A toy's moulded wheel has a hollow face that needs a clean white finish, which also hides a small hole at its centre.
- The hollow is round and 3.3 mm deep, with a wall 31.7 mm across at the floor. A 0.7 mm rounding runs round that corner.
- A boss stands on the floor, 5.2 mm off centre and 6.5 mm in diameter at its foot. It must stay open, for a snap-in piece.
- The child fits the disc, with no liquid glue.
- It carries no load, but the face is handled, and in one model it faces the floor.
- 100,000 a year, at the lowest cost.

The disc only has to look flat and stay put, so it is self-adhesive PET film, 0.1 mm thick, cut with a steel-rule die. The child peels it and presses it on.

Its diameter follows from the flat part of the floor. The rounding takes 0.7 mm off each side of 31.7 mm and leaves about 30.3 mm, so a 30 mm disc would lie flat only while it was centred within about 0.15 mm. The one hole is 6.8 mm across, which leaves about 0.15 mm round the boss. That is enough for a child to slip it on, but the boss is round, so the disc can still swing about it. At 5.2 mm off centre, a swing of 1.7° shifts the disc by 0.15 mm, and beyond that the edge of a 30 mm disc would climb the corner and could lift. A child can't be asked to place it that closely.

So the disc is 29 mm across. That leaves 0.65 mm of flat floor round it. Less the 0.15 mm of play at the boss, 0.5 mm remains, or a swing of about 5.5°, and the child can see by the gap along the wall whether the disc sits evenly.

The model, in CadQuery:

```python
"""Wheel disc."""

import cadquery as cq

FILM_T = 0.1
DISC_HOLE = 6.8
WHEEL_DISC = 29  # stays off the floor's rounding when it is swung a little about the boss
WHEEL_BOSS_AT = (5.2, 0)

result = (
    cq.Workplane("XY")
    .circle(WHEEL_DISC / 2)
    .moveTo(*WHEEL_BOSS_AT)
    .circle(DISC_HOLE / 2)
    .extrude(FILM_T)
)
```
